Rear half of the shell that forms a robot's left shoulder. It swings 70° sideways in a yoke and holds the servo that rolls the upper arm. Datum: the shoulder centre, x down the limb, y to the back, z outward.
- Front half: meets at y 0; five 2.9 mm screws at x, z = (-24, 14), (-6, 29), (18, 31), (24, -27), (52, -27), and two of 2.2 mm at x 68.5, z 30.2 and -30.2.
- Yoke: a 15 mm journal on the y axis, for a 15 x 24 x 5 bearing at y 32 to 37. A twin sits in the front half. The yoke's cheek has its inner face at y 38.5.
- Leads: come in through this journal, which is hollow, and pass the roll servo's nose into the upper arm.
- Roll servo: 45.2 x 24.7 x 35 mm, shaft on the x axis, horn face at x 64, tail outward. It gets hot.
- Roll bearing: 40 x 52 x 7, at x 65 to 72. The upper arm's shell turns round it and leaves a bore of 70 mm.
- An arm that turns an angle sensor stands on this half, foot at x 19, y 40, z 21, with one 2.9 x 19 screw.
- Load: 6.2 N m from the stretched arm.
- 20 a year.

A hot servo sits against this wall, so I choose PETG over PLA. Filament printing suits the size and the 20 a year. The piece prints with its joint face down.

The two yaw bearings stand 69 mm apart between their middles, so 6.2 N m puts 6.2 / 0.069 = 90 N on each. The seat is reamed to 23.95 mm for a press fit, and a 21 mm hole behind it leaves a lip for the outer ring.

The skin is 2.5 mm thick, and solid round the bearing and the servo. The halves close on the servo's sides without play, so it cannot rock.

A neck 69 mm across stands out 12 mm into the upper arm and holds the roll bearing in a groove. A small screw at each side of the bearing draws the neck shut on it.

The sensor arm gets a round post 11 mm across. The screws' heads sit deep, 3 mm from the joint, so short screws will do. A shallow flat half surrounds the bearing, and a panel on the outer side is raised by 0.8 mm.

The model, in build123d:

```python
"""Left shoulder shell back."""

import math
from bisect import bisect_left
from functools import cache
from itertools import accumulate
from build123d import *

BOTH = (-1, 1)
PLAY = 0.2  # a side, in servo pockets
GAP = 0.5  # between prints that turn on each other
TIGHT = 0.05  # on the diameter, where pins, bearings and splines are pressed into prints
LEAD_IN = 0.4
WALL = 2.5
SMALL = (2.2, 2.5, 1.7, 4.8)
LARGE = (2.9, 3.3, 2.3, 6.2)
SCREW_L = 9.5
SHORT_SCREW_L = 6.5
LONG_SCREW_L = 19
SCREW_SEAT = 3  # plastic under a head
HINGE_BEARING = (15, 24, 5)  # 6802
ROLL_BEARING = (40, 52, 7)  # 6808
SERVO_NOSE, SERVO_TAIL, SERVO_W = 10.11, 35.11, 24.72
SERVO_TOP, SERVO_FRONT, SERVO_BACK, SERVO_BOTTOM = -3.5, -6, -35.5, -38.5
SERVO_CORNER = 3
OUTRIGGER_REACH, OUTRIGGER_Y = 28.5, (40, 66, 74)  # to the post; its foot, and the plate's faces
OUTRIGGER_TURN = {"left": 48, "right": -19}  # the right post stands as far in as the yoke's cheek lets it
GEAR_Y = (-31, -14)
SEAM_R = 38.5
ROLL_HORN = 2
ROLL_NECK = (69, 12)
NECK_CLAMP = 30.2  # a screw at each side of the bearing draws the halves of the neck shut on it
SHOULDER_SEAM = 62
SHOULDER_ROWS = [(-38.5, -11, 11, -5, 5, 2.4), (-36, -21, 21, -13.5, 13.5, 2.5), (-28, -31, 31, -26, 26, 2.6),
                 (-15, -36, 36, -35.3, 35.5, 2.8), (0, -37, 37, -38.5, 40, 2.8),
                 (20, -37.5, 37.5, -38.5, 43, 2.6), (42, -38.3, 38.3, -38.5, 42, 2.2), (SHOULDER_SEAM, -SEAM_R, SEAM_R, -SEAM_R, SEAM_R, 2)]
SHOULDER_SCREWS = [(-24, 14), (-6, 29), (18, 31), (24, -27), (52, -27)]
LEAF_EDGES = [(-35, -15, 15), (-17, -19, 19), (5, -21, 21), (30, -17, 17), (48, -9, 9), (59, -2, 2)]  # the raised deltoid
LEAF_RISE, LEAF_SEAM = 0.8, -18.5
CHEEK_DISH = (20, 42, 31)  # the flat round the yaw bearing: radii, and its floor
YAW_BEARING_Y, YAW_SEAT = 32, 5.6
SHOULDER_BOARD_AT = (2, -22, 0)
SHOULDER_BOARD_HOLES, SHOULDER_BOARD_RESTS = [(14.5, s * 9.4) for s in BOTH], [(-16.5, 0)]
SKETCH_ON = {"x": Plane.YZ, "y": Plane.XZ, "z": Plane.XY}
ALONG = {"x": (1, 0, 0), "y": (0, 1, 0), "z": (0, 0, 1)}


def cut(*tools):
    add(list(tools), mode=Mode.SUBTRACT)


def seat(at, z_dir, x_dir=None):
    """A place with its Z along z_dir."""
    return Location(Plane(at, x_dir=x_dir, z_dir=z_dir))


def level(axis, height):
    return Plane(Vector(ALONG[axis]) * height, SKETCH_ON[axis].x_dir, SKETCH_ON[axis].z_dir)


def block(x0, x1, y0, y1, z0, z1):
    return Solid.make_box(abs(x1 - x0), abs(y1 - y0), abs(z1 - z0), Plane((min(x0, x1), min(y0, y1), min(z0, z1))))


def rod(d, start, end):
    way = Vector(end) - Vector(start)
    return Solid.make_cylinder(d / 2, way.length, Plane(start, z_dir=way))


def disc(axis, d, a, b, at=(0, 0)):
    """A cylinder along an axis from a to b; at holds the other two coordinates."""
    start = level(axis, a).from_local_coords(tuple(at))
    return rod(d, start, start + Vector(ALONG[axis]) * (b - a))


def prism(axis, outline, a, b, radius=0):
    """An outline in the other two coordinates, with round corners, extruded from a to b."""
    with BuildPart() as part:
        with BuildSketch(level(axis, min(a, b))) as sketch:
            Polygon(*outline, align=None)
            if radius:
                fillet(sketch.vertices(), radius)
        extrude(amount=abs(b - a), dir=ALONG[axis])
    return part.part


def pad(axis, u0, u1, v0, v1, a, b, radius):
    return prism(axis, [(u0, v0), (u1, v0), (u1, v1), (u0, v1)], a, b, radius)


def lobe(axis, p, r, q, s, a, b):
    """Two circles, of radius r at p and s at q, with their tangents, extruded from a to b."""
    heading, opening = math.atan2(q[1] - p[1], q[0] - p[0]), math.acos((r - s) / math.dist(p, q))
    on = lambda c, radius, turn: (c[0] + radius * math.cos(heading + turn), c[1] + radius * math.sin(heading + turn))
    with BuildPart() as part:
        with BuildSketch(level(axis, min(a, b))):
            with BuildLine():
                ThreePointArc(on(p, r, opening), on(p, r, math.pi), on(p, r, -opening))
                Line(on(p, r, -opening), on(q, s, -opening))
                ThreePointArc(on(q, s, -opening), on(q, s, 0), on(q, s, opening))
                Line(on(q, s, opening), on(p, r, opening))
            make_face()
        extrude(amount=abs(b - a), dir=ALONG[axis])
    return part.part


def turned(axis, profile):
    """A profile of (radius, place along the axis), revolved."""
    plane = {"x": Plane.YX, "y": Plane.XY, "z": Plane.XZ}[axis].rotated(tuple(40 * v for v in ALONG[axis]))
    with BuildPart() as part:
        with BuildSketch(plane):
            Polygon(*profile, align=None)
        revolve(axis=Axis((0, 0, 0), ALONG[axis]))
    return part.part


def polar(radius, degrees):
    return radius * math.cos(math.radians(degrees)), radius * math.sin(math.radians(degrees))


def mirrored_outline(half):
    return half + [(u, -v) for u, v in reversed(half)]


def between(rows, x):
    """The row at x, on curves that pass through the given rows and never overshoot them."""
    rates = [[(v - u) / (b[0] - a[0]) for u, v in zip(a, b)] for a, b in zip(rows, rows[1:])]
    slopes = [rates[0], *([2 * p * q / (p + q) if p * q > 0 else 0 for p, q in zip(a, b)] for a, b in zip(rates, rates[1:])), rates[-1]]
    k = max([0] + [i for i in range(len(rows) - 1) if rows[i][0] <= x])
    h = rows[k + 1][0] - rows[k][0]
    t = (x - rows[k][0]) / h
    return [(1 + 2 * t) * (1 - t) ** 2 * a + t * (1 - t) ** 2 * h * p + t * t * (3 - 2 * t) * b + t * t * (t - 1) * h * q
            for a, b, p, q in zip(rows[k], rows[k + 1], slopes[k], slopes[k + 1])]


def section(axis, place, u0, u1, v0, v1, fullness, relief):
    points, count = [], 56 if relief else 24
    for k in range(count):
        c, s = polar(1, 225 + 360 * k / count)
        reach = (abs(c) ** fullness + abs(s) ** fullness) ** (-1 / fullness)
        points.append(level(axis, place).from_local_coords(((u0 + u1 + (u1 - u0) * reach * c) / 2, (v0 + v1 + (v1 - v0) * reach * s) / 2)))
    return Wire([Edge.make_spline([relief(p) for p in points] if relief else points, periodic=True, parameters=list(range(count + 1)))])


def skin(rows, wall=0, axis="x", ends=(-1, 1), relief=None):
    """A smooth solid lofted through rows; with a wall, the room inside it, whose two ends are moved by ends."""
    if wall:
        near = [(rows[max(k - 1, 0)], rows[min(k + 1, len(rows) - 1)]) for k in range(len(rows))]
        rows = [[r[0], *(r[i] + (wall if i % 2 else -wall) * math.hypot(1, (b[i] - a[i]) / (b[0] - a[0])) for i in range(1, 5)), r[5]]
                for r, (a, b) in zip(rows, near)]
        rows[0][0] += ends[0]
        rows[-1][0] += ends[1]
    fine = [between(rows, rows[0][0] + (rows[-1][0] - rows[0][0]) * k / 1000) for k in range(1001)]
    run = [0, *accumulate(math.hypot(b[0] - a[0], sum(abs(v - u) for u, v in zip(a[1:5], b[1:5])) / 4) for a, b in zip(fine, fine[1:]))]
    count = min(max(round(run[-1] / 7), 8), 18)  # sections at even steps along the surface
    return Solid.make_loft([section(axis, *fine[min(bisect_left(run, run[-1] * k / count), 1000)], relief) for k in range(count + 1)])


def half(whole, axis, side):
    """What lies on one side of the middle plane."""
    with BuildPart() as part:
        add(whole)
        cut(pad(axis, -500, 500, -500, 500, 0, -side * 500, 0))
    return part.part


def screw_hole(place, size, grip=SCREW_SEAT, length=SCREW_L, above=60):
    """For a thread-forming screw whose head bears at place: room for the driver, clearance through the grip, then the pilot."""
    _, clear, pilot, head = (d / 2 for d in size)
    steps = [(0, above), (head, above), (head, 0), (clear, 0), (clear, -grip - 0.1), (pilot, -grip - 0.6), (pilot, -length - 1),
             (0, -length - 1)]
    return place * turned("z", steps)


def rim_relief(x, y, size, a, b):
    """Takes off the thin rim where a sunk screw hole comes out of the steep side of a limb."""
    return block(x - 0.42 * size[3], x + 0.42 * size[3], y, 2 * y, a, b)


def bore(place, d, depth):
    """A blind hole down from place, with a lead-in."""
    r = d / 2
    return place * turned("z", [(0, 0.1), (r + LEAD_IN, 0.1), (r, 0.1 - LEAD_IN), (r, -depth), (0, -depth)])


def servo_room(place, extra=0, side_play=0, z=(SERVO_BACK - PLAY, SERVO_TOP + PLAY)):
    """The pocket of a medium servo; with extra, the block round it."""
    x, y = PLAY + extra, SERVO_W / 2 + side_play + extra
    return place * pad("z", -SERVO_NOSE - x, SERVO_TAIL + x, -y, y, z[0] - extra, z[1] + extra, SERVO_CORNER - 0.5 + extra)


def servo_cradle(place):
    """A block round a roll servo, whose tail spreads into the shell."""
    return [servo_room(place, 2), place * prism("z", mirrored_outline([(22, SERVO_W / 2), (60, 36)]), SERVO_BACK - PLAY - 2, SERVO_TOP)]


def web(axis, at, d, toward):
    """A screw boss that runs out into the wall."""
    u, v, _ = Vector(at) + Vector(toward).normalized() * 30
    return lobe(axis, at, d / 2, (u, v), d / 2, -60, 60)


def servo_pocket(place, side_play=0, end_play=PLAY):
    """The pocket of a medium servo, stepped to the case, for two halves that close on its sides or on its faces."""
    return [servo_room(place, side_play=side_play, z=(SERVO_BACK - end_play, SERVO_FRONT + end_play)),
            place * block(-7.8, SERVO_TAIL - 0.5, -7.8, 7.8, SERVO_BACK, SERVO_TOP + PLAY),
            place * block(-4, SERVO_TAIL - 3.6, -9.3, 9.3, SERVO_BOTTOM - PLAY, SERVO_FRONT - 1)]


def board_posts(place, holes, rests):
    """Posts from a shell's wall up to a board at place: thick ones for its screws, thin ones that take the push of its plugs."""
    return [place * disc("z", d, -25, 0, p) for d, points in ((5.5, holes), (3, rests)) for p in points]


def board_pilots(place, holes):
    return [place * disc("z", SMALL[2], -SHORT_SCREW_L + GAP, 0, p) for p in holes]


SHOULDER_ROLL_SERVO = seat((SHOULDER_SEAM + ROLL_HORN, 0, 0), (1, 0, 0), (0, 0, 1))
OUTRIGGER_SEATS = {side: Rot(0, -turn, 0) * seat((0, 0, 0), (0, 1, 0), (1, 0, 0)) for side, turn in OUTRIGGER_TURN.items()}
OUTRIGGER_SCREW = Pos(OUTRIGGER_REACH, 0, OUTRIGGER_Y[0] + 8)
SHOULDER_BOARD_SEAT = seat(SHOULDER_BOARD_AT, (0, 1, 0), (1, 0, 0))
SHOULDER_SCREW_SEATS = [seat((x, SCREW_SEAT, z), (0, 1, 0)) for x, z in SHOULDER_SCREWS]
NECK_CLAMP_SEATS = [seat((s * NECK_CLAMP, -SCREW_SEAT, 1 + ROLL_BEARING[2] / 2), (0, -1, 0)) for s in BOTH]


def neck_profile(gap=0):
    r, length = ROLL_NECK[0] / 2 + gap, ROLL_NECK[1] + gap
    return [(0, -1), (r, -1), (r, length - 2.3), (r - 7.5, length), (0, length)]


def roll_neck(place):
    """Reaches into the next link, and holds the outer ring of the roll bearing."""
    return place * Pos(0, 0, -ROLL_HORN) * turned("z", neck_profile())


def roll_features(place):
    """Servo pocket, bearing groove, and the leads' way past the servo's nose."""
    r, width = ROLL_BEARING[1] / 2, ROLL_BEARING[2]
    groove = turned("z", [(0, SERVO_TOP), (r - 5, SERVO_TOP), (r - 2, -0.5), (r - 2, 1), (r, 1), (r, 1 + width),
                          (r - 2, 1 + width), (r - 2, 12), (0, 12)])
    return [*servo_pocket(place), place * groove, place * block(-17.5, -SERVO_NOSE, -5.5, 5.5, -44, 0),
            *[screw_hole(place * clamp, SMALL) for clamp in NECK_CLAMP_SEATS]]


def gear_lane(inside, a, b, more=0):
    """The part of the front half that the swing drive's pinion runs over, outside a diameter."""
    return prism("y", [(0, 0), polar(70, 182 - more), polar(70, 235), polar(70, 290 + more)], a, b) - disc("y", inside, -60, 60)


@cache
def shoulder_shell(side):
    post, foot = polar(OUTRIGGER_REACH, OUTRIGGER_TURN[side]), OUTRIGGER_Y[0]
    inner, outer, floor = CHEEK_DISH
    leaf = skin(SHOULDER_ROWS[1:], -LEAF_RISE, ends=(0, 1)) & outline_wall(LEAF_EDGES)
    solid = [block(SHOULDER_SEAM - 4, 70, -50, 50, -50, 50), *servo_cradle(SHOULDER_ROLL_SERVO),
             block(-WALL, outer + WALL, floor - WALL, 50, -50, 50),
             lobe("y", post, 5, (post[0], 2.4 * post[1]), 5, 26, 50),
             *board_posts(SHOULDER_BOARD_SEAT, SHOULDER_BOARD_HOLES, SHOULDER_BOARD_RESTS),
             gear_lane(56, -50, GEAR_Y[1] + 3, 4), *[web("y", (x, z), 9.5, (min(x, 0), z)) for x, z in SHOULDER_SCREWS],
             *[turned("y", [(0, s * (YAW_BEARING_Y - 2)), (15.5, s * (YAW_BEARING_Y - 2)), (35, s * 50), (0, s * 50)]) for s in BOTH]]
    with BuildPart() as part:
        add([skin(SHOULDER_ROWS), *(leaf - block(LEAF_SEAM - 0.4, LEAF_SEAM + 0.4, -50, 50, 0, 60)).solids()])
        cut(skin(SHOULDER_ROWS[1:], WALL, ends=(0, 1)).cut(*solid))
        cut(disc("y", 2 * outer, floor, 50).cut(disc("y", 2 * inner, 0, 60), block(-60, 0, 0, 60, -60, 60)))
        add([roll_neck(SHOULDER_ROLL_SERVO), disc("y", 11, 27, foot, post)])
        cut(*roll_features(SHOULDER_ROLL_SERVO), SHOULDER_ROLL_SERVO * block(-8, 25, -10.8, 10.8, -44, -30))
        cut(disc("y", 21, -50, 50), *[bore(seat((0, s * (YAW_BEARING_Y + YAW_SEAT), 0), (0, s, 0)), HINGE_BEARING[1] - TIGHT, YAW_SEAT)
                                      for s in BOTH])
        cut(*[screw_hole(place, LARGE) for place in SHOULDER_SCREW_SEATS], *board_pilots(SHOULDER_BOARD_SEAT, SHOULDER_BOARD_HOLES),
            screw_hole(OUTRIGGER_SEATS[side] * OUTRIGGER_SCREW, LARGE, 8, LONG_SCREW_L))
    return part.part


def outline_wall(edges, play=0, lean=0):
    """All that lies over the outer side of a limb between two curved edges; with lean, its sides stand square to the skin."""
    with BuildPart() as part:
        for z in (12, 50):
            front = [(x, y - play - lean * (z - 26)) for x, y, _ in edges]
            back = [(x, y + play + lean * (z - 34) / 2) for x, _, y in edges]
            with BuildSketch(Plane((play, 0, z))):
                with BuildLine():
                    Spline(*front)
                    Line(front[-1], back[-1])
                    Spline(*back[::-1])
                    Line(back[0], front[0])
                make_face()
        loft(ruled=True)
    return part.part


side = "left"

with BuildPart() as part:
    add(half(shoulder_shell(side), "y", 1))
    cut(*[Rot(90, 0, 0) * rim_relief(SHOULDER_SEAM + ROLL_HORN + clamp.position.Z, clamp.position.X, SMALL, -SCREW_SEAT - 1, -30)
          for clamp in NECK_CLAMP_SEATS])

result = part.part
```
